In a petrol helicopter drone, this part takes the engine's torque from the clutch bell and drives the plastic main gear at 8:1. Its axis is vertical; z = 0 is the top face of the bell's boss.

- Bell: M8 female thread, 14.5 mm deep below z = 0. It turns anticlockwise seen from above.
- Main gear: 96 teeth, module 1, profile shift -0.3, acetal. Its axis is 54 mm away and its teeth lie from z = 3 to 15.
- Bearings: two with 8 mm bore. Their outer end faces lie at z = 15.9 and z = 28.1, and their inner rings are 10.6 mm across. The shaft must be held in them both ways, with 0.1 mm of play.
- Duty: 1.45 N m at 11,200 rpm, tooth force 242 N.
- Ten a year.

Ratio and centre distance fix 12 teeth of module 1. So few teeth would be undercut at the root, since 20° teeth need a shift of (17 - 12) / 17 = 0.29. I shift them by 0.3, which also matches the gear's -0.3 at 54 mm.

The teeth are 13 mm wide and overlap the gear by 0.5 mm at each end. Teeth and shaft are one piece of 42CrMo4, because a root diameter of 10.1 mm leaves no room for a bore and key. It is turned, hobbed and hardened, and the journal is ground to 7.99 mm.

Below, an M8 thread screws into the bell until a 10 mm shoulder seats at z = 0. A right-hand thread tightens under this direction of drive.

A second shoulder at z = 15.9 meets the lower bearing. The journal ends at 28.2, so a washer under an M4 screw in its end leaves the 0.1 mm of play. That M4 hole stops above the teeth.

CAD program (FreeCAD, mm):

```python
"""Pinion. Here z = 0 is the lower end of the teeth, 2.5 mm above the top face of the bell's boss."""

import math
import FreeCAD as App
import Part
from FreeCAD import Vector

PITCH = {2: 0.4, 2.5: 0.45, 3: 0.5, 4: 0.7, 5: 0.8, 6: 1.0, 8: 1.25}
SLIP = 0.01
FLANGE, END_FLOAT = 1.1, 0.1  # the flange of an F686ZZ or F688ZZ bearing, and the end play of a shaft between two of them
DRIVE_BLOCK_Z = 294
BLOCK_T = 10
BELL_Z = 245.5
BELL_H = 26
BELL_BOSS = 5.5
MODULE, BACKLASH, PINION_SHIFT = 1, 0.08, 0.3
PINION_TEETH = 12
PINION_Z = 279.5
PINION_FACE = 13
PINION_STUB = 13.5
PINION_TOP = DRIVE_BLOCK_Z + BLOCK_T + FLANGE + END_FLOAT


def polar(r, degrees):
    return Vector(r * math.cos(math.radians(degrees)), r * math.sin(math.radians(degrees)), 0)


def spin(profile):
    """Revolves a profile of (radius, z) about Z."""
    points = [Vector(x, 0, z) for x, z in profile]
    face = Part.Face(Part.makePolygon(points + points[:1]))
    return face.revolve(Vector(0, 0, 0), Vector(0, 0, 1), 360)


def bore(d, depth, z):
    return Part.makeCylinder(d / 2, depth, Vector(0, 0, z - depth))


def tap(d, depth, z):
    """A blind metric thread, drilled three pitches deeper."""
    return bore(d, depth, z).fuse(bore(d - PITCH[d], depth + 3 * PITCH[d], z))


def flank(teeth, radius, shift=0.0):
    """Half the angle of an involute tooth at that radius, in degrees."""
    pressure, base = math.radians(20), MODULE * teeth / 2 * math.cos(math.radians(20))
    roll = math.acos(min(base / radius, 1))
    return math.degrees((math.pi / 2 + 2 * shift * math.tan(pressure) - BACKLASH / MODULE) / teeth + math.tan(pressure) - pressure - math.tan(roll) + roll)


def gear(teeth, shift=0.0):
    """A spur gear's outline, with a tooth on +x."""
    root, tip = MODULE * (teeth / 2 + shift - 1.25), MODULE * (teeth / 2 + shift + 1)
    low = max(root, MODULE * teeth / 2 * math.cos(math.radians(20)))
    edges = []
    for k in range(teeth):
        rise, fall = ([polar(r, 360 * k / teeth + s * flank(teeth, r, shift)) for r in (root, low, (low + tip) / 2, tip)] for s in (-1, 1))
        if low > root:
            edges.append(Part.makeLine(rise[0], rise[1]))
        edges += [Part.Arc(*rise[1:]).toShape(), Part.makeLine(rise[3], fall[3]), Part.Arc(fall[3], fall[2], fall[1]).toShape()]
        if low > root:
            edges.append(Part.makeLine(fall[1], fall[0]))
        edges.append(Part.makeLine(fall[0], polar(root, 360 * (k + 1) / teeth - flank(teeth, root, shift))))
    return Part.Face(Part.Wire(edges))


shoulder, top, r = BELL_Z + BELL_H + BELL_BOSS - PINION_Z, PINION_TOP - PINION_Z, 4 - SLIP / 2
collar = DRIVE_BLOCK_Z - FLANGE - PINION_Z
part = spin([(0, shoulder - PINION_STUB), (3.2, shoulder - PINION_STUB), (4, shoulder - PINION_STUB + 0.8), (4, shoulder - 2.5), (3.1, shoulder - 2.5), (3.1, shoulder), (5, shoulder), (5, collar), (r, collar), (r, top - 0.3), (r - 0.3, top), (0, top)])
part = part.fuse(gear(PINION_TEETH, PINION_SHIFT).extrude(Vector(0, 0, PINION_FACE)))
part = part.cut(tap(4, 9, top))

result = part.removeSplitter()
Part.show(result)
```
